The satellite receiver of a drone sits inside the body, ahead of two large batteries that would shade it. It needs a stand.

1. Datum: the top of a 2 mm metal ring, at a hole 11 mm across. M3 threads lie 13 mm to each side of that hole.
2. The receiver is a puck 32 mm across and 12 mm high, weighing 20 g, with its upper edge rounded by 4 mm. It is stuck on with foam tape.
3. The battery tops are 38.5 mm above the datum; the aerial, in the puck's upper part, must be higher.
4. The canopy's inside is 50.5 mm above the datum at the puck's outermost point, and higher elsewhere over the puck.
5. A 2 mm lead runs down from the puck through the ring, whose edge must not chafe it.
6. Nothing in the stand may disturb reception. 120 a year.

Height is settled from both sides. At 38 mm, the 12 mm puck ends 50 mm up: its upper part sees over the batteries, and its rounded edge still clears the canopy.

The stand is printed in PA12, which does not screen the aerial and needs no mould for 120 a year. A 12 mm column is ample for a 20 g puck. Its top widens to 20 mm over the last 12 mm, to give the foam tape a seat.

The lead runs down an 8 mm bore through the column. Below the foot, a 10.6 mm spigot drops 3 mm into the ring's hole. It centres the stand and, being 1 mm longer than the ring is thick, keeps the lead off the metal edge. The foot is 36 x 18 mm and 4 mm thick, with two 3.4 mm holes for the M3 screws.

The part in CadQuery (millimetres):

```python
"""GNSS mast."""

import cadquery as cq

CLEAR = {2.5: 2.9, 3: 3.4, 4: 4.5, 5: 5.5}  # ISO 273 medium
MAST_Y = -115
MAST_H = 38
MAST_D = 12
MAST_FOOT = (36, 18, 4)
MAST_BORE = 8
MAST_CAP_D = 20
MAST_PILOT = (10.6, 3)  # locates the mast, and keeps its lead off the ring's edge
MAST_HOLES = [(x, MAST_Y) for x in (-13, 13)]

foot = (
    cq.Workplane("XY")
    .slot2D(*MAST_FOOT[:2])
    .pushPoints([(x, 0) for x, _ in MAST_HOLES])
    .circle(CLEAR[3] / 2)
    .extrude(MAST_FOOT[2])
)

column = (
    cq.Workplane("XZ")
    .polyline([
        (0, -MAST_PILOT[1]),
        (MAST_PILOT[0] / 2, -MAST_PILOT[1]),
        (MAST_PILOT[0] / 2, 0),
        (MAST_D / 2, 0),
        (MAST_D / 2, MAST_H - MAST_D),
        (MAST_CAP_D / 2, MAST_H),
        (0, MAST_H),
    ])
    .close()
    .revolve(360, (0, 0), (0, 1))
)

mast = foot.union(column).faces(">Z").workplane().hole(MAST_BORE)

result = mast
```
